Three air lines, at 6 and at most 8 bar, enter a rotary unit at the rear and must reach a fixed stem on its axis; this cover closes the base and links them. Heights are from the unit's base face, which the cover must not touch: it lies in a 116 mm recess against a seat at 10 mm, with M3 threads at radius 53.5 (18, 70, 110, 162, 228 and 312°) and the lines' 4 mm holes at radius 52 (37, 90 and 143°). The 20 mm stem stands on it at 10 mm, has a flat 9 mm off its axis facing 30°, passes 1.1 N m of drag to it, and has air holes at radius 5.2 (90, 210, 330°), each in an O-ring seat of the stem's own, and M3 threads at radius 6.5 (30, 150, 270°), while a slip ring turns from 11 mm up, outside radius 12.1, and its hollow shaft from 13.5 mm up, outside radius 11; 150 are needed a year.

Lid and manifold can be one piece, because 8.5 mm of thickness is enough to drill the air lines inside it. The disc is 6061-T6, turned, milled, and cross-drilled on an indexer.

Three 5 mm galleries run at mid-height from the rim to the stem's foot, with 1.75 mm above and below. Their headings of 45, 90 and 135° take them past the stem's screws. Each mouth is tapped M6 and plugged. Where a line comes down from the housing, a 7 mm recess, 0.75 deep, holds an O-ring of 1 mm cord; 1 mm of metal remains under it, and 0.5 mm where the plug's thread runs below.

A 23 mm boss rises to 12.5 mm inside the slip ring. Its socket has the stem's flat, so the stem can stand at one angle only and its drag is held positively. The stem's screws are countersunk from below. The uneven rim screws also allow only one position. The front half, where no gallery runs, is pocketed 5.5 mm deep.

The part in CadQuery (millimetres):

```python
"""Bottom cover. A manifold: its galleries lead from the three rear ports to the stem's foot."""

from math import cos, radians, sin, sqrt, tan
import cadquery as cq

SUNK_HEAD = 2.24  # ISO 10642: head over thread diameter
SUNK_BY = 0.1  # countersunk heads lie this far below the face
DRILL_POINT = 140
LEAD = 0.5  # lead-in chamfer
EDGE = 0.3  # broken edge
WIDE_PILOT_PLAY = 0.03

UP = (0, 0, 1)
DOWN = (0, 0, -1)


def polar(r, angle):
    return (r * cos(radians(angle)), r * sin(radians(angle)))


def sunk(d):
    return SUNK_HEAD * d + 2 * SUNK_BY


TURRET_ANGLE = 30  # of the head that the rotary unit carries
STATIONS = (270, 180, 90, 0)  # of the four grippers on that head
WORK_ANGLE = TURRET_ANGLE + STATIONS[0]  # the stem, with its holes and flat, stands turned by this
FACE_SEAL = 0.75  # seat depth for a 1 mm cord
STEM_R, STEM_FLAT = 10, 9
COVER_R = 58
COVER_Z = 1.5
COVER_TOP = 10
AIR_PORT_ANGLES = (37, 90, 143)
TRANSFER_R = 52
CAVITY_R = 46
COVER_SCREW_R, COVER_SCREW_ANGLES = 53.5, (18, 70, 110, 162, 228, 312)  # uneven, so that the cover fits one way only
LINE_CIRCLE = (5.2, 3, 30)
STEM_CIRCLE = (6.5, 3, 90)


def hole_form(wall, depth, through=False):
    """What drill, counterbore and tap take out of one hole."""
    r = wall[-1][0]
    point = 0 if through else r / tan(radians(DRILL_POINT / 2))
    return (
        cq.Workplane("XZ")
        .polyline([(0, 0), *wall, (r, depth), (0, depth + point)])
        .close()
        .revolve(360, (0, 0), (0, 1))
        .val()
    )


def holes(form, spots, way):
    """The solids to subtract for these spots."""
    return [form.moved(cq.Location(cq.Plane(origin=spot, normal=way))) for spot in spots]


TRANSFERS = [polar(TRANSFER_R, a) for a in AIR_PORT_ANGLES]


def under_stem(pattern, z):
    """A bolt circle of the stem, as the stem stands in the cover."""
    r, count, first = pattern
    return [(*polar(r, WORK_ANGLE + first + k * 360 / count), z) for k in range(count)]


STEM_BOSS_R, STEM_BOSS_TOP, COVER_FLOOR = 11.5, 12.5, 4.5
GALLERY_Z, GALLERY_HEADINGS, GALLERY_MOUTH = (COVER_Z + COVER_TOP) / 2, (45, 90, 135), 6.4  # they pass beside the stem's screws
THICKNESS = COVER_TOP - COVER_Z


def stem_socket(z):
    """Its flat holds the stem at its one angle."""
    flat = STEM_FLAT + WIDE_PILOT_PLAY
    half = sqrt(STEM_R**2 - flat**2)
    return (
        cq.Workplane("XY", origin=(0, 0, z))
        .moveTo(-half, flat)
        .threePointArc((0, -STEM_R), (half, flat))
        .close()
        .extrude(COVER_TOP)
        .edges("|Z")
        .fillet(1.6)
        .rotate((0, 0, 0), (0, 0, 1), WORK_ANGLE)
    )


def cover_pocket():
    r0, r1, a0, a1 = 16, CAVITY_R, 175, 365
    middle = (a0 + a1) / 2
    return (
        cq.Workplane("XY", origin=(0, 0, COVER_FLOOR))
        .moveTo(*polar(r0, a0))
        .lineTo(*polar(r1, a0))
        .threePointArc(polar(r1, middle), polar(r1, a1))
        .lineTo(*polar(r0, a1))
        .threePointArc(polar(r0, middle), polar(r0, a0))
        .close()
        .extrude(COVER_TOP)
        .edges("|Z")
        .fillet(7.5)
    )


part = (
    cq.Workplane("XY", origin=(0, 0, COVER_Z))
    .circle(COVER_R - WIDE_PILOT_PLAY)
    .extrude(THICKNESS)
    .faces("<Z").edges().chamfer(EDGE)
    .faces(">Z").edges().chamfer(LEAD)
    .faces(">Z").workplane(origin=(0, 0, COVER_TOP))
    .circle(STEM_BOSS_R)
    .extrude(STEM_BOSS_TOP - COVER_TOP)
    .faces(">Z").edges().chamfer(EDGE)
    .cut(stem_socket(COVER_TOP))
    .cut(cover_pocket())
)

# rim screws
rim_screw = hole_form([(6.5 / 2, 0), (6.5 / 2, 3.4), (3.4 / 2, 3.4)], THICKNESS, through=True)
cutters = holes(rim_screw, [(*polar(COVER_SCREW_R, a), COVER_Z) for a in COVER_SCREW_ANGLES], UP)

# stem screws
stem_screw = hole_form([(sunk(3) / 2, 0), (3.4 / 2, (sunk(3) - 3.4) / 2)], THICKNESS, through=True)
cutters += holes(stem_screw, under_stem(STEM_CIRCLE, COVER_Z), UP)

# air transfers
transfer = hole_form([(7 / 2, 0), (7 / 2, FACE_SEAL), (3.5 / 2, FACE_SEAL)], COVER_TOP - GALLERY_Z)
cutters += holes(transfer, [(x, y, COVER_TOP) for x, y in TRANSFERS], DOWN)

# air lines
air_line = hole_form([(4 / 2, 0)], COVER_TOP - GALLERY_Z + 1)
cutters += holes(air_line, under_stem(LINE_CIRCLE, COVER_TOP), DOWN)

# air galleries, tapped M6 at the mouth
for (x, y), a, deep in zip(TRANSFERS, GALLERY_HEADINGS, (56.5, 53, 56.5)):
    dx, dy = polar(1, a)
    mouth = (x + GALLERY_MOUTH * dx, y + GALLERY_MOUTH * dy, GALLERY_Z)
    gallery = hole_form([(6 / 2, 0), (6 / 2, 6.5), (5 / 2, 6.5)], deep)
    cutters += holes(gallery, [mouth], (-dx, -dy, 0))

for cutter in cutters:
    part = part.cut(cq.Workplane(obj=cutter))

result = part
```
